To change a transformer's voltage setting, a person turns a handle above the cover and a contact rotor turns in the oil below. Design the shaft between them. Heights are from the cover's top.

1. It turns in a 20 mm bore from -30 to +52, whose ends locate it both ways. Oil must not pass; two O-rings 16 x 2.5 are available for this.
2. The rotor's hub reaches down to -122. It is held by a 5 mm cross pin at -115.
3. The handle slides on the shaft, lifting 13 mm to leave its notch. It drives through a 5 mm cross pin, at +63 when seated.
4. A return spring acts between the handle and an M8 screw with a washer at the shaft's top, at +106.
5. Torque is up to 13 N m.
6. The rotor is insulating, but carries contacts at 10 kV, whose live springs come within 4 mm of the shaft. The handle is bare metal above the cover.
7. 300 a year.

A metal shaft would reach from the handle to within 4 mm of live springs, so this one is turned from phenolic laminate rod. It is 228 mm long and 19.9 mm in diameter, for 0.1 mm of play in its bore.

A 28 mm collar bears under the bore's lower end with 0.2 mm of end play, and a circlip groove at +52 holds the shaft from above. The O-ring grooves at +10 and +30 leave a 16 mm core, where 13 N m gives 16 x 13,000 / (π x 16³) = 16 MPa.

The handle's pin runs in a through slot 5.1 mm wide. The slot has 0.6 mm of room under the seated pin, so the slot never stops the handle short of its seat; its upper end limits the lift to 13 mm. The slotted length is the weakest in torsion, and is to be tested at 13 N m. The rotor's pin presses on its round hole in the laminate with at most 6 x 13,000 / (5 x 19.9²) = 39 MPa. The handle's pin touches the slot's flat sides only along a line, and with 0.1 mm of play it stands askew and bears first at the shaft's surface. Even without the play it would load them there with 6 x 13,000 / 19.9² = 197 N/mm, which is some 430 MPa by Hertz's formula, with 7 GPa for the laminate; the play makes it more. That is more than laminate bears, so the pin will dent the slot's edges. A dent 1.4 mm wide and 0.1 mm deep at the surface runs out 6.6 mm further in. Its 6.2 mm², at a mean radius of 7.3 mm, bring the pressure down to 13,000 / (2 x 7.3 x 6.2) = 144 MPa; the test must also show that the dents stay so shallow. The top is tapped M8, 18 mm deep.

The part in OpenSCAD (millimetres):

```openscad
// Tap shaft.

$fn = 96;

SPRING_PIN_D = 5;
EDGE = 0.5;  // chamfer on turned edges
END_EDGE = 1;  // chamfer on the shaft's ends
TAP_NECK_TOP = 52;
TAP_THRUST_Z = -30;
SHAFT_D = 20;
SHAFT_PLAY = 0.1;
SHAFT_LOW = -122;
SHAFT_TOP = 106;
SHAFT_RINGS = [10, 30];
SHAFT_COLLAR_D = 28;
SHAFT_COLLAR_H = 8;
SHAFT_END_PLAY = 0.2;
SHAFT_TAPPED = 18;
SHAFT_DRILLED = 22;
// floor's diameter, width
RING_GROOVE = [16, 3.4];  // O-ring 16 x 2.5
CLIP_GROOVE = [19, 1.3];  // circlip DIN 471
DRIVE_PIN_Z = -115;
POINTER_D = 5;
POINTER_Z = 63;
HANDLE_LIFT = 13;
// the slot for the handle's cross pin (the pointer), and its room under the seated pin
SLOT_W = 5.1;
SLOT_UNDER = 0.6;
eps = 0.01;

r = (SHAFT_D - SHAFT_PLAY) / 2;
collar = SHAFT_COLLAR_D / 2;
under = TAP_THRUST_Z - SHAFT_COLLAR_H;
thrust = TAP_THRUST_Z - SHAFT_END_PLAY;

// Half section of a groove in the shaft, from its low side up.
function groove(low, size) = [
    [r, low],
    [size[0] / 2, low],
    [size[0] / 2, low + size[1]],
    [r, low + size[1]]
];

module turned_shaft() {
    rotate_extrude()
        polygon(concat(
            [
                [0, SHAFT_LOW],
                [r - END_EDGE, SHAFT_LOW],
                [r, SHAFT_LOW + END_EDGE],
                [r, under],
                [collar - EDGE, under],
                [collar, under + EDGE],
                [collar, thrust - EDGE],
                [collar - EDGE, thrust],
                [r, thrust]
            ],
            [for (z = SHAFT_RINGS) each groove(z - RING_GROOVE[1] / 2, RING_GROOVE)],
            groove(TAP_NECK_TOP, CLIP_GROOVE),
            [
                [r, SHAFT_TOP - END_EDGE],
                [r - END_EDGE, SHAFT_TOP],
                [0, SHAFT_TOP]
            ]
        ));
}

module pointer_slot() {
    length = POINTER_D + HANDLE_LIFT + SLOT_UNDER;
    translate([0, POINTER_Z + (HANDLE_LIFT - SLOT_UNDER) / 2])
        hull()
            for (side = [-1, 1])
                translate([0, side * (length - SLOT_W) / 2])
                    circle(d = SLOT_W);
}

difference() {
    turned_shaft();

    translate([0, 0, SHAFT_TOP - SHAFT_TAPPED])
        cylinder(r = 4, h = SHAFT_TAPPED + eps);  // M8
    translate([0, 0, SHAFT_TOP - SHAFT_DRILLED])
        cylinder(r = 3.4, h = SHAFT_DRILLED + 2 * eps);

    rotate([90, 0, 90])
        linear_extrude(2 * SHAFT_D, center = true)
            pointer_slot();

    translate([0, 0, DRIVE_PIN_Z])
        rotate([0, 90, 0])
            cylinder(d = SPRING_PIN_D, h = 2 * SHAFT_D, center = true);
}
```
